The spray pump hangs on the rear of a drone's blow-moulded tank, and this part joins the two.

The tank's face slopes at 40 degrees to the horizontal and looks down and back. On it, x runs across and y down the slope. Four M4 threads sit at (±34, ±22) and may be 1 mm out, because the tank shrinks. Spacers 3 mm high and 14 mm wide stand on them. The face ends at y = -42 in a rounded edge; above that the wall is upright and free for 15.5 mm, up to two inserts 7 mm wide. Their M4 threads, for a radar, sit at x = ±36, 19 mm above the edge. Sideways there are 55 mm each way.

The pump weighs 0.39 kg. Its flat foot, 40 x 44 mm, is centred at (0, 6), with M4 threads 8 mm deep at (±14, -10) and (±14, 22). Its axis is 28.5 mm from the foot.

Allow three times its weight in landings, constant vibration and wet chemicals. We need 2,000 a year.

Three times 0.39 kg is only 11.5 N, so vibration and access decide more than strength. A plate on the spacers is enough: 2 mm 5052-H32, laser cut, bent, tumbled and anodised.

The pump's foot covers its own threads, so its screws must come from the tank's side before the plate goes on. Button heads of M4 are 2.2 mm high and fit in the 3 mm gap behind the plate. An 8 mm screw then has 6 mm of thread in the pump.

The four holes toward the tank lie outside the foot and are reached from the rear. They are 7 mm wide, for 1.5 mm of shift, and need heavy washers.

The plate is 86 mm wide, which leaves 5.5 mm of metal beside those holes. At its upper edge two ears, 23 mm wide, are bent by 50 degrees round a 4 mm radius and stand along the upright wall, about 3 mm off it. Both are bent in one stroke. Their straight part is 10 mm long, so they end 10.8 mm above the tank's edge, 2.2 mm below a 12 mm washer on the radar's lower threads. With 16 mm they would reach 16.8 mm up, which is 1.3 mm over those inserts, and foul the radar's screws.

The model, in OpenSCAD:

```openscad
// Pump bracket. x and y are those of the tank's sloping face; z = 0 is the plate's side on the spacers, 3 mm off that face, and +z points to the pump.
// The two ears at the upper edge bend toward -z, to stand along the tank's upright wall.

$fn = 96;
eps = 0.01;

CLEAR_4 = 4.5;
STERN_FACET = [201, 40];
WIDE_HOLE = 7;
BRACKET_T = 2;
BRACKET_SCREW = [34, 22];
PUMP_SCREW = [14, 16];
BRACKET_HALF_W = 43;
BRACKET_GAP = 20;
BRACKET_BEND = -42;
BRACKET_R = 4;
BRACKET_EAR = 10;  // the ears end below the radar's lower screws
PUMP_FOOT = 6;

function four(x, y) = [[x, y], [-x, y], [-x, -y], [x, -y]];

PUMP_SCREWS = [for (p = four(PUMP_SCREW[0], PUMP_SCREW[1])) [p[0], PUMP_FOOT + p[1]]];
BRACKET_ANGLE = 90 - STERN_FACET[1];

// Rectangle about the y axis, with its two upper corners rounded.
module round_top(half_w, y0, y1, radius) {
    hull() {
        translate([-half_w, y0])
            square([2 * half_w, y1 - radius - y0]);
        for (x = [-1, 1] * (half_w - radius))
            translate([x, y1 - radius])
                circle(radius);
    }
}

module bracket_plate() {
    difference() {
        round_top(BRACKET_HALF_W, BRACKET_BEND, 33, 4);
        round_top(BRACKET_GAP, BRACKET_BEND - 1, -24, 4);
        for (p = four(BRACKET_SCREW[0], BRACKET_SCREW[1]))
            translate(p)
                circle(d = WIDE_HOLE);
        for (p = PUMP_SCREWS)
            translate(p)
                circle(d = CLEAR_4);
    }
}

// From the end of the bend, along -y.
module bracket_ears() {
    for (side = [-1, 1])
        translate([side * (BRACKET_GAP + BRACKET_HALF_W) / 2, 0])
            mirror([0, 1])
                round_top((BRACKET_HALF_W - BRACKET_GAP) / 2, -eps, BRACKET_EAR, 2);
}

// Section of the bend about its axis, from the plate's edge to the ear.
module bend_section() {
    steps = 16;
    inner = BRACKET_R;
    outer = BRACKET_R + BRACKET_T;
    angles = [for (i = [0:steps]) 90 + BRACKET_ANGLE * i / steps];
    polygon(concat(
        [[eps, inner], [eps, outer]],
        [for (a = angles) outer * [cos(a), sin(a)]],
        [for (i = [steps:-1:0]) inner * [cos(angles[i]), sin(angles[i])]]
    ));
}

union() {
    linear_extrude(BRACKET_T)
        bracket_plate();

    translate([0, BRACKET_BEND, -BRACKET_R]) {
        for (x = [-BRACKET_HALF_W, BRACKET_GAP])
            translate([x, 0, 0])
                rotate([90, 0, 90])
                    linear_extrude(BRACKET_HALF_W - BRACKET_GAP)
                        bend_section();

        rotate([BRACKET_ANGLE, 0, 0])
            translate([0, 0, BRACKET_R])
                linear_extrude(BRACKET_T)
                    bracket_ears();
    }
}
```
